Design the first segment of a prosthetic little finger, which encloses its motor and carries a hinged fingertip. Positions are from the knuckle pivot, x along the motor, z toward the back.

- Motor 10 mm in diameter, axis at z = 15, ending at x = 29. Two leads run from its end back to the knuckle, and enter the bracket at y = ±5.8, z = 9.3.
- Bracket face at x = 3 with M2 threads at y = ±4.3, z = 5.6. A gear sector 4 mm wide turns in its middle, and above z = 3.3 it reaches x = 5.4. When the finger is closed, the segment's underside stops on the sector's toe, at z = 3.3 and x = 5.2 to 7.
- Fingertip hinge: a 2 mm pin at x = 34.5, z = 14, with 98° of bend. The tip's cheeks stand 12.1 mm apart, and 9.6 mm at their eyes. A 1.5 mm pin across the tip, at x = 37.9, z = 10.6 when the tip is straight, keeps the cord off the hinge and swings with the tip.
- A 0.7 mm double cord runs from the sector to the tip on the palm side. It turns over a 2.6 × 4 mm roller on a 1 mm pin at x = 25.5, z = 7.
- A 3.2 mm return spring hooks on a 1 mm pin at x = 38.1, z = 17.
- Load: 314 N across the segment at x = 20.
- 250 a year.

The 314 N load settles the material. It bends the joint at the bracket with 314 × 17 mm = 5.3 N m, which pulls about 160 N on each flange screw. Milled 7075 takes that with thin walls: they fall from about 2 mm near the flange to 1.1 mm, and to 0.7 mm for the last 2 mm of the bore, where the flats for the tip's cheeks begin. Some places are thin from the start: 0.85 mm under the channel, from the flange to the roller's opening at x = 22.7, 0.9 mm between each screw hole and the sector's window, 1 mm at the ends of the leads' pocket in the flange, and 1.05 mm in the slot across the flange's back.

Cord and leads share one 4.5 mm channel under the motor. The cord enters it over an edge rounded to 1.2 mm, so it does not fray. Two ears at the front hold the roller's pin.

The nose is 11.5 mm wide and narrows to 9 mm at the hinge, which leaves the tip's eyes room to be thick. A slot 3.7 mm wide takes the spring. It opens to the front and the palm, and up to 1.5 mm of metal roofs it at the back. The palm side is cut away for the bending tip.

Boring from the flange keeps motor and screw holes true to each other. The outside is ball-milled in two halves and anodised black.

The model, in CadQuery:

```python
"""Short motor housing."""

import math
import cadquery as cq

SIDES = (1, -1)
MOTOR_Z = 15
MOTOR_D = 10
MOTOR_FACE = -5
MOTOR_L = 42
SHORT_HOUSING = 8
BOND_FIT = 0.02
SEAM_X = 3
FLANGE_R, FLANGE_X, FLANGE_LOW, FLANGE_SCREW = 7.5, 7.5, 3.3, (4.3, 5.6)
WIRE_Z = 9.3
PIP_X, PIP_Z, PIP_D, NOSE_R, NOSE_W = 42.5, 14, 2, 6.5, 11.5
NECK_X = -4.1
NECK_W = 9
HOUSING_ROWS = [(6, -7, 7, 7, 22, 2, 15), (22, -6.5, 6.5, 7, 21.5, 2, 15), (36, -6.2, 6.2, 7, 21.1, 2.1, 14.8), (PIP_X + NOSE_R, -6.4, 6.4, 7.3, 20.6, 2.8, 14)]
CHANNEL_D = 4.5
CHANNEL_Z = 10.1
WINDOW_X = 5.7
FAIRLEAD_R = 1.2
ROLLER_AT = (-9, -7)
ROLLER_L = 4
EAR_R = 1.8
EAR_W = 6.4
SPRING_PIN = (3.6, 3)
SPRING_D = 3.2
SMALL_PIN_D = 1
CHEEK_DISC = 6


def section(x, y0, y1, z0, z1, n, mid):
    """The outline across X at x: y0 to y1 wide at height mid, z0 to z1 high. n: 2 an ellipse, 3 full, 6 nearly square."""
    y, half, edges = (y0 + y1) / 2, (y1 - y0) / 2, []
    for high in (z1 - mid, z0 - mid):
        turns = [k * math.pi / 400 for k in range(401)]
        rise = [abs(math.sin(t)) ** (2 / n) if 0 < k < 400 else 0 for k, t in enumerate(turns)]
        fine = [cq.Vector(x, y + half * math.copysign(abs(math.cos(t)) ** (2 / n), math.cos(t)), mid + high * r) for t, r in zip(turns, rise)]
        run = [0]
        for a, b in zip(fine, fine[1:]):
            run.append(run[-1] + (b - a).Length)
        points = [fine[0]]
        for k in range(1, 12):
            s = run[-1] * k / 12
            i = next(i for i in range(400) if run[i + 1] > s)
            points.append(fine[i] + (fine[i + 1] - fine[i]) * ((s - run[i]) / (run[i + 1] - run[i])))
        points.append(fine[-1])
        ways = [cq.Vector(0, 0, way * high).normalized() * (run[-1] / 12) for way in (1, -1)]
        edges.append(cq.Edge.makeSpline(points, tangents=ways, parameters=list(range(13)), scale=False))
    return cq.Wire.assembleEdges(edges)


def rounded(s, depth):
    """Rows that close the end s over depth with a dome."""
    x, y0, y1, z0, z1, n, mid = s
    y, out = (y0 + y1) / 2, []
    for f in (0.12, 0.2, 0.3, 0.4, 0.5, 0.6, 0.7, 0.8, 0.87, 0.93, 0.97, 0.99, 1):
        out.append((x + depth * (1 - math.sqrt(1 - f * f)), y + (y0 - y) * f, y + (y1 - y) * f, mid + (z0 - mid) * f, mid + (z1 - mid) * f, n, mid))
    return out


def even(rows):
    """Rows at even steps, on curves that pass through the given ones and never overshoot them: a loft through uneven sections bulges."""
    steps = [math.hypot(b[0] - a[0], max(abs(v - u) for u, v in zip(a[1:5], b[1:5]))) for a, b in zip(rows, rows[1:])]
    rates = [[(v - u) / h for u, v in zip(a, b)] for a, b, h in zip(rows, rows[1:], steps)]
    slopes = [rates[0], *([2 * p * q / (p + q) if p * q > 0 else 0 for p, q in zip(a, b)] for a, b in zip(rates, rates[1:])), rates[-1]]
    out, count = [], min(max(round(sum(steps) / 15), 20), 40)
    for i in range(count):
        s, k = i * sum(steps) / (count - 1), 0
        while k < len(steps) - 1 and s > steps[k]:
            s, k = s - steps[k], k + 1
        t, h = s / steps[k], steps[k]
        out.append([(1 + 2 * t) * (1 - t) ** 2 * a + t * (1 - t) ** 2 * h * p + t * t * (3 - 2 * t) * b + t * t * (t - 1) * h * q for a, b, p, q in zip(rows[k], rows[k + 1], slopes[k], slopes[k + 1])])
    return out


def body(rows, nose):
    """A smooth solid along X through rows (x, y0, y1, z0, z1, n, mid), closed inside the last x by a dome of depth nose."""
    rows = even(rows[:-1] + rounded(rows[-1], -nose)[::-1])
    return cq.Workplane(obj=cq.Solid.makeLoft([section(*r) for r in rows]))


def slab(x0, x1, y0, y1, z0, z1):
    return (
        cq.Workplane("XY")
        .box(abs(x1 - x0), abs(y1 - y0), abs(z1 - z0), centered=False)
        .translate((min(x0, x1), min(y0, y1), min(z0, z1)))
    )


def shortened(rows, by, beyond):
    return [(r[0] - by * (r[0] > beyond), *r[1:]) for r in rows]


short = SHORT_HOUSING

x = PIP_X - short
roller = (x + ROLLER_AT[0], PIP_Z + ROLLER_AT[1])

# The flange: round over the motor, straight down to FLANGE_LOW
housing = (
    cq.Workplane("YZ", origin=(SEAM_X, 0, 0))
    .moveTo(-FLANGE_R, FLANGE_LOW)
    .lineTo(FLANGE_R, FLANGE_LOW)
    .lineTo(FLANGE_R, MOTOR_Z)
    .threePointArc((0, MOTOR_Z + FLANGE_R), (-FLANGE_R, MOTOR_Z))
    .close()
    .extrude(FLANGE_X - SEAM_X)
    .edges("|X").edges("<Z")
    .fillet(2.2)
)
housing = housing.union(body(shortened(HOUSING_ROWS, short, 20), NOSE_R))

for s in SIDES:  # flats for the tip's cheeks
    housing = housing.cut(slab(x - CHEEK_DISC - 0.5, x + NOSE_R, s * NOSE_W / 2, s * 8, 0, 24))
    housing = housing.cut(slab(x + NECK_X, x + NOSE_R, s * NECK_W / 2, s * 8, 0, 24))

# the roller's ears
ears = (
    cq.Workplane("XZ")
    .center(roller[0], roller[1] + 1.2)
    .slot2D(2.4 + 2 * EAR_R, 2 * EAR_R, 90)
    .extrude(EAR_W / 2, both=True)
)
housing = housing.union(ears)

# room for the tendon pin
pin_room = (
    cq.Workplane("XZ")
    .polyline([(x - 7, 4), (x + 8, 4), (x + 8, PIP_Z - 1.7), (x - 5.2, PIP_Z - 1.7), (x - 5.2, 9), (x - 7, 6.9)])
    .close()
    .extrude(8, both=True)
)
housing = housing.cut(pin_room)
housing = housing.cut(slab(roller[0] - 2.8, x - 4, -ROLLER_L / 2 - 0.1, ROLLER_L / 2 + 0.1, 4, CHANNEL_Z))

# spring slot
spring_slot = (
    cq.Workplane("XY", origin=(x + 4.5, 0, PIP_Z + 5.2))
    .slot2D(12, SPRING_D + 0.5)
    .extrude(-8)
)
housing = housing.cut(spring_slot)

# window for sector and tendon; the tendon runs over its round edge
fairlead_z = CHANNEL_Z - CHANNEL_D / 2 - FAIRLEAD_R + 0.05
window = (
    cq.Workplane("XZ")
    .moveTo(SEAM_X, FLANGE_LOW)
    .lineTo(WINDOW_X, FLANGE_LOW)
    .lineTo(WINDOW_X, fairlead_z)
    .tangentArcPoint((FAIRLEAD_R, FAIRLEAD_R))
    .lineTo(WINDOW_X + FAIRLEAD_R, fairlead_z + 3)
    .lineTo(WINDOW_X, fairlead_z + 3)
    .lineTo(WINDOW_X, CHANNEL_Z + 1)
    .lineTo(SEAM_X, CHANNEL_Z + 1)
    .close()
    .extrude(CHANNEL_D / 2 + 0.05, both=True)
)
housing = housing.cut(window)

# the leads cross to the sides here
leads = (
    cq.Workplane("YZ", origin=(SEAM_X, 0, WIRE_Z + 0.2))
    .rect(13, 2.8)
    .extrude(FLANGE_X - SEAM_X - 1)
    .edges("|X")
    .fillet(1.1)
)
housing = housing.cut(leads)
housing = housing.cut(slab(FLANGE_X - 1.6, FLANGE_X, -8, 8, MOTOR_Z + 6.1, 24))  # slot across the back of the flange

# Motor bore with its lead, tendon channel and flange screws
deep = MOTOR_FACE + MOTOR_L - short + 0.8 - SEAM_X
motor_r = (MOTOR_D + 0.1) / 2
lead = cq.Solid.makeCone(motor_r + 0.3, 0.3, motor_r, cq.Vector(SEAM_X, 0, MOTOR_Z), cq.Vector(1, 0, 0))
seam = cq.Workplane("YZ", origin=(SEAM_X, 0, 0))
housing = (
    housing
    .cut(seam.center(0, CHANNEL_Z).circle(CHANNEL_D / 2).extrude(deep))
    .cut(cq.Workplane(obj=lead))
    .cut(seam.center(0, MOTOR_Z).circle(motor_r).extrude(deep))
    .cut(seam.pushPoints([(s * FLANGE_SCREW[0], FLANGE_SCREW[1]) for s in SIDES]).circle(1.1).extrude(FLANGE_X - SEAM_X))
)

# Cross holes for the joint pin, the roller pin and the spring pin
for at, d in (
    ((x, PIP_Z), PIP_D + BOND_FIT),
    (roller, SMALL_PIN_D),
    ((x + SPRING_PIN[0], PIP_Z + SPRING_PIN[1]), 1.05),
):
    housing = housing.cut(cq.Workplane("XZ").center(*at).circle(d / 2).extrude(NECK_W, both=True))

result = housing
```
